- Carries elbow drive, quill and quill drives of a SCARA arm. 40 a year, indoors.
- Datum: elbow axis, underside z 0. Quill axis at x 175.
- Elbow motor above: pilot 50, four M5 on 70. Reducer below: spigot 50, six M4 on 71.
- Quill's lower nut, from below: ring 48, six M4 on 56.
- Plates on M4: lift motor, z 54, (32,-48), (92,-48); roll motor, z 75, (31,48), (79,50); bearings, z 33, (96,49.5), (124,47.5); upper nut, z 50, (166,±39), (214,0), with 5 mm dowels at (197.7,±32.4), true to the lower nut.
- Top cover: z 36, M4 at (146,±51), (-41,±22). Lower cover: M3 at (179,±42), (110,0).
- Pillars: M6, z 12, (3,±36), (96,-16). Earth: M4, z 22, (118,-44). Stop: M8, (55,0).
- A belt runs at z 14.5 to 29.5 from (108,22) to a 60 mm pulley on the quill.
- Loads: 83 N up at the quill; 34 N m at the elbow.

So many seats at different heights would mean milling away most of a block. A sand casting in A356 puts the metal where it is needed, and 40 a year pay for a pattern but not for a die.

The shape is an open tray: floor 10 mm, walls 7 mm, rim at 36 mm, with 1.5° of draft. Bosses rise from the floor to each plate's level, and those that stand away from the wall are tied to it by webs. All seats are cast with 2.5 mm of stock and milled.

The quill's thrust bends the tray by 83 N x 0.175 m = 14.5 N m, about 4 MPa across the elbow's bore. Stiffness and true seats matter more, so the 48 mm ring seat and both dowel holes are finished in one set-up.

The upper nut's bosses would crowd the belt as cast. The mill therefore clears 3 mm all round the belt's back. Under the elbow motor the floor is raised to a 12 mm pad, which also lets the reducer's screw heads sink.

The model, in FreeCAD:

```python
"""Forearm. Its underside is z 0; levels named _Z count from the robot's foot, 234 mm below that."""

from math import acos, atan2, copysign, cos, degrees, dist, pi, radians, sin, tan

import FreeCAD as App
import Part
from FreeCAD import Vector

CENTRE = [(0, 0)]
PITCH = {3: 0.5, 4: 0.7, 5: 0.8, 6: 1, 8: 1.25, 10: 1.5}  # ISO 261 coarse
TAP_DRILL = {3: 2.5, 4: 3.3, 5: 4.2, 6: 5, 8: 6.8, 10: 8.5}
CLEARANCE = {3: 3.4, 4: 4.5, 5: 5.5, 6: 6.6, 8: 9}  # ISO 273 medium
COUNTERBORE = {3: 6, 4: 8, 5: 9.5, 6: 11, 8: 14.5}  # for ISO 4762 heads
LEAD_IN = 0.5
PRESS_FIT = -0.02


def grid(us, vs):
    return [(u, v) for u in us for v in vs]


def pair(half, middle=0):
    return (middle - half, middle + half)


def polar(radius, angle, about=(0, 0)):
    return (about[0] + radius * cos(radians(angle)), about[1] + radius * sin(radians(angle)))


def circle_of(count, diameter, start=0, about=(0, 0)):
    return [polar(diameter / 2, start + k * 360 / count, about) for k in range(count)]


def arc(start, middle, end, z):
    return Part.Arc(Vector(*start, z), Vector(*middle, z), Vector(*end, z)).toShape()


def wrap(circles, grow=0, z=0):
    """The outline of a band drawn anticlockwise round circles (x, y, radius)."""
    ends = circles[1:] + circles[:1]
    normals = [degrees(atan2(b[1] - a[1], b[0] - a[0]) - acos((a[2] - b[2]) / dist(a[:2], b[:2]))) for a, b in zip(circles, ends)]
    edges = []
    for k, (a, b) in enumerate(zip(circles, ends)):
        radius, sweep = a[2] + grow, (normals[k] - normals[k - 1]) % 360
        leave = polar(radius, normals[k], a)
        edges.append(arc(polar(radius, normals[k - 1], a), polar(radius, normals[k - 1] + sweep / 2, a), leave, z))
        edges.append(Part.LineSegment(Vector(*leave, z), Vector(*polar(b[2] + grow, normals[k], b), z)).toShape())
    return Part.Wire(edges)


def drafted(lower, upper):
    """A solid with straight sides between two outlines."""
    return Part.makeLoft([lower, upper], True, True)


def holes(diameter, start, end, spots=CENTRE):
    return [Part.makeCylinder(diameter / 2, abs(end - start), Vector(u, v, min(start, end))) for u, v in spots]


def cones(d_start, d_end, start, end, spots=CENTRE):
    way = Vector(0, 0, copysign(1, end - start))
    return [Part.makeCone(d_start / 2, d_end / 2, abs(end - start), Vector(u, v, start), way) for u, v in spots]


def tapped(m, face, end, spots=CENTRE):
    """A blind thread; its drill runs on by three pitches."""
    return holes(m, face, end, spots) + holes(TAP_DRILL[m], end, end + copysign(3 * PITCH[m], end - face), spots)


def counterbored(m, face, seat, far, spots=CENTRE):
    return holes(COUNTERBORE[m], face, seat, spots) + holes(CLEARANCE[m], seat, far, spots)


def seat(diameter, face, end, spots=CENTRE):
    """A fitted bore with its lead-in."""
    return holes(diameter, face, end, spots) + cones(diameter + 2 * LEAD_IN, diameter, face, face + copysign(LEAD_IN, end - face), spots)


def shifted(spots, by):
    return [(u + by[0], v + by[1]) for u, v in spots]


LINK_2 = 175
FOREARM_Z, FOREARM_FLOOR, J2_PAD, SKIRT = 234, 10, 12, 36
COVER_Z = FOREARM_Z + SKIRT
CAST_STOCK, DRAFT = 2.5, 1.5
QUILL_AT = (LINK_2, 0)
SERVO_FRAMES = {60: dict(corner=79, pilot=50, pilot_t=3, bolt=5, bolts=circle_of(4, 70, 45), flange=7, shaft=30, encoder=27)}
REDUCERS = {"J2": dict(size=17, flange=79, flange_t=8, bolts=circle_of(6, 71), bolt=4, body=63, length=34, output=48, cup=43, spigot=50, screws=circle_of(6, 27), screw=5, grams=(430, 190, 60))}
STOP_RADIUS_2 = 55
FOREARM_HEEL, FOREARM_NOSE, FOREARM_FLANK = (2, 56), (LINK_2, 54), 390  # centre and radius of each end; radius of the sides
FOREARM_WALL = 7
LAYSHAFT_AT = (108.2, 22)
J3_PLATE_Z, J4_PLATE_Z, BEARING_PLATE_Z, NUT_PLATE_Z = 288, 309, 267, 284
J3_BOSSES, J4_BOSSES, BEARING_BOSSES = [(32, -48), (92, -48)], [(31, 48), (79, 50)], [(96, 49.5), (124, 47.5)]
NUT_BOSSES = [(166, -39), (214, 0), (166, 39)]
NUT_DOWELS, NUT_DOWEL, DOWEL_DEPTH = [polar(39.5, angle, QUILL_AT) for angle in pair(55)], 5, 11  # reamed in the set-up that bores the lower nut's seat
FOREARM_EARTH_AT, FOREARM_EARTH_Z = (118, -44), 256
USER_PILLARS, PILLAR_FACE = [(3, -36), (3, 36), (96, -16)], 14  # they carry the user plate and the conduit
COVER_SCREWS = grid([146], pair(51)) + grid([-41], pair(22))
BOSSES = [(J3_BOSSES, J3_PLATE_Z), (J4_BOSSES, J4_PLATE_Z), (BEARING_BOSSES, BEARING_PLATE_Z), (NUT_BOSSES + NUT_DOWELS, NUT_PLATE_Z), (COVER_SCREWS, COVER_Z), ([FOREARM_EARTH_AT], FOREARM_EARTH_Z)]
BOSS_D, BOSS_FACE, BOSS_BERTH, J2_PAD_D = 10.5, 11.5, 13, 80
NUT_RING = 48
NUT_SCREWS = circle_of(6, 56, 30)
SPLINE_COVER_SCREWS = grid([LINK_2 + 4], pair(42)) + [(110, 0)]


def forearm_plan(inward=0, z=0):
    """Two round ends joined by tangent arcs, drawn in all round."""
    (heel, heel_r), (nose, nose_r) = FOREARM_HEEL, FOREARM_NOSE
    a, b, span = FOREARM_FLANK - heel_r, FOREARM_FLANK - nose_r, nose - heel
    heel_angle, nose_angle = 180 - degrees(acos((a * a + span * span - b * b) / (2 * a * span))), degrees(acos((b * b + span * span - a * a) / (2 * b * span)))
    heel_x, heel_y = polar(heel_r - inward, heel_angle, (heel, 0))
    nose_x, nose_y = polar(nose_r - inward, nose_angle, (nose, 0))
    flank_x, flank_y = polar(-a, heel_angle, (heel, 0))  # centre of the +y side
    crest = flank_y + FOREARM_FLANK - inward
    return Part.Wire([
        arc((heel_x, heel_y), (heel - heel_r + inward, 0), (heel_x, -heel_y), z),
        arc((heel_x, -heel_y), (flank_x, -crest), (nose_x, -nose_y), z),
        arc((nose_x, -nose_y), (nose + nose_r - inward, 0), (nose_x, nose_y), z),
        arc((nose_x, nose_y), (flank_x, crest), (heel_x, heel_y), z),
    ])


def forearm_casting():
    """Parted at its cast underside, z -2.5; the finished one is z 0. Underside, rim, motor pad and bosses have stock."""
    slope, rim = tan(radians(DRAFT)), SKIRT + CAST_STOCK
    wall_middle = forearm_plan(FOREARM_WALL - 1)
    casting = drafted(forearm_plan(-CAST_STOCK * slope, -CAST_STOCK), forearm_plan(rim * slope, rim))
    cavity = drafted(forearm_plan(FOREARM_WALL + (rim - FOREARM_FLOOR) * slope, FOREARM_FLOOR), forearm_plan(FOREARM_WALL, rim))
    cavity = cavity.makeFillet(3, [e for e in cavity.Edges if abs(e.CenterOfMass.z - FOREARM_FLOOR) < 0.1])
    casting = casting.cut(cavity)

    added = cones(J2_PAD_D + 5, J2_PAD_D + 4, FOREARM_FLOOR - 1, J2_PAD + CAST_STOCK)
    added += cones(PILLAR_FACE + 1, PILLAR_FACE - 1, FOREARM_FLOOR - 1, J2_PAD + CAST_STOCK, USER_PILLARS)
    for spots, z in BOSSES:
        top = z - FOREARM_Z + CAST_STOCK
        added += cones(BOSS_D + 2 * slope * top, BOSS_D, 1, top, spots)
        for spot in spots:  # a web ties each boss to the wall
            tie = wall_middle.distToShape(Part.Vertex(*spot, 0))[1][0][0]
            if dist(spot, (tie.x, tie.y)) > 4:
                web, web_top = [(*spot, 4.5), (tie.x, tie.y, 4.5)], min(rim, top - CAST_STOCK - 2)
                added.append(drafted(wrap(web, 0, 1), wrap(web, -(web_top - 1) * slope, web_top)))
    casting = casting.fuse(added).removeSplitter()

    for spot, bore in (((0, 0), SERVO_FRAMES[60]["pilot"]), (QUILL_AT, NUT_RING)):
        casting = casting.cut(cones(bore - 7, bore - 5, -CAST_STOCK, J2_PAD + CAST_STOCK, [spot]))
    return casting


BELT_PITCH = 3
PITCH_LINE = 0.38
BELT_BACK = 1.2
BELT_BERTH = 3
LAY_TEETH = (20, 64)


def pulley_radius(teeth):
    return teeth * BELT_PITCH / (2 * pi) - PITCH_LINE


def belt_line(a, b, teeth, grow=0, z=0):
    return wrap([(*a, pulley_radius(teeth[0])), (*b, pulley_radius(teeth[1]))], grow, z)


def belt_berth(z):
    return belt_line(LAYSHAFT_AT, QUILL_AT, LAY_TEETH, BELT_BACK + BELT_BERTH, z)


part = forearm_casting()
part = part.cut(Part.makeBox(300, 140, CAST_STOCK + 1, Vector(-60, -70, -CAST_STOCK - 1)))

rim = Part.makeBox(300, 140, CAST_STOCK + 1, Vector(-60, -70, SKIRT))
for spots, z in BOSSES:
    if z > COVER_Z:
        rim = rim.cut(holes(BOSS_BERTH, SKIRT, SKIRT + CAST_STOCK + 1, spots))
part = part.cut(rim)

part = part.cut(holes(J2_PAD_D, J2_PAD, J2_PAD + CAST_STOCK + 1))
berth_top = NUT_PLATE_Z - FOREARM_Z + CAST_STOCK + 1
part = part.cut(Part.Face(belt_berth(J2_PAD)).extrude(Vector(0, 0, berth_top - J2_PAD)))
for spots, z in BOSSES:
    top = z - FOREARM_Z
    part = part.cut(holes(BOSS_FACE, top, top + CAST_STOCK + 1, spots))
    part = part.cut(tapped(4, top, top - 10, [spot for spot in spots if spot not in NUT_DOWELS]))
part = part.cut(seat(NUT_DOWEL + PRESS_FIT, NUT_PLATE_Z - FOREARM_Z, NUT_PLATE_Z - FOREARM_Z - DOWEL_DEPTH, NUT_DOWELS))
part = part.cut(holes(PILLAR_FACE, J2_PAD, J2_PAD + CAST_STOCK + 1, USER_PILLARS))
part = part.cut(holes(6, 0, J2_PAD, USER_PILLARS))
part = part.cut(seat(SERVO_FRAMES[60]["pilot"], J2_PAD, 0))
part = part.cut(seat(REDUCERS["J2"]["spigot"], 0, 1))
part = part.cut(holes(5, 0, J2_PAD, SERVO_FRAMES[60]["bolts"]))
part = part.cut(counterbored(4, J2_PAD, J2_PAD - 4.5, 0, REDUCERS["J2"]["bolts"]))
part = part.cut(seat(NUT_RING, 0, FOREARM_FLOOR, [QUILL_AT]))
part = part.cut(holes(4, 0, FOREARM_FLOOR, shifted(NUT_SCREWS, QUILL_AT)))
part = part.cut(holes(8, 0, FOREARM_FLOOR, [(STOP_RADIUS_2, 0)]))
part = part.cut(tapped(3, 0, 6, SPLINE_COVER_SCREWS))

result = part.removeSplitter()
Part.show(result)
```
